An M8 bolt pulls each foot of a light bar down onto a van's roof, through a 25 mm foam-cored panel and a hollow aluminium beam beneath it, and this part keeps the bolt from crushing either. Starting from the inside face of the beam's lower wall, where the bolt passes a 9 mm hole, the foot's underside is 51 mm up; the beam's upper wall, the panel and a pad under the foot lie between, and beam and panel are bored 16.25 mm. The pad's hole is 34 mm wide, and in it an EPDM sealing washer, 16 mm inside and 28 mm outside, lies round this part, squeezed from 5 to 4 mm between foot and roof. The bolt clamps with about 10 kN, rain can stand on the roof, and 200 are needed a year.

Clamp force has to travel from the foot to the beam's lower wall through metal alone; foam would creep and the bolt would go slack. A plain tube 51 mm long bridges exactly that distance.

The 16.25 mm bore takes a 16 mm outside diameter, which slides in by hand and leaves a thin gap for adhesive. A wall of 2.5 mm gives a bore of 11 mm, loose round the M8 bolt, so small errors in the holes do not matter. The ring's area is π / 4 × (16² − 11²) = 106 mm², and 10 kN makes 94 MPa. 6063-T6 bears that.

The 11 mm bore is larger than the 9 mm hole below it, so the sleeve's whole end face rests on the beam's wall.

Aluminium also matches panel and beam, which avoids a corroding pair where water might enter. The tube is sawn square and deburred at both ends: a burr would catch in the 16.25 mm bore, or flatten under the foot and let the bolt go slack. It needs no further work.

CAD program (CadQuery, mm):

```python
"""Roof sleeve."""

import cadquery as cq

ROOF = 1920
CRUSH_D = 16
CRUSH_WALL = 2.5
LEG_T = 3
PANEL = 25
HOLLOW = LEG_T + PANEL
BEARER_H = 25
BEARER_WALL = 3
BAR_PAD_T = 4


def sleeve(bore, outside, length):
    return cq.Workplane("XY").circle(outside / 2).circle(bore / 2).extrude(length)


def crush_sleeve(length):
    return sleeve(CRUSH_D - 2 * CRUSH_WALL, CRUSH_D, length)


ROOF_SKIN, CEILING = ROOF - LEG_T, ROOF - HOLLOW
SLEEVE_Z = CEILING - BEARER_H + BEARER_WALL


def make_roof_sleeve():
    return crush_sleeve(ROOF_SKIN + BAR_PAD_T - SLEEVE_Z)


result = make_roof_sleeve()
```
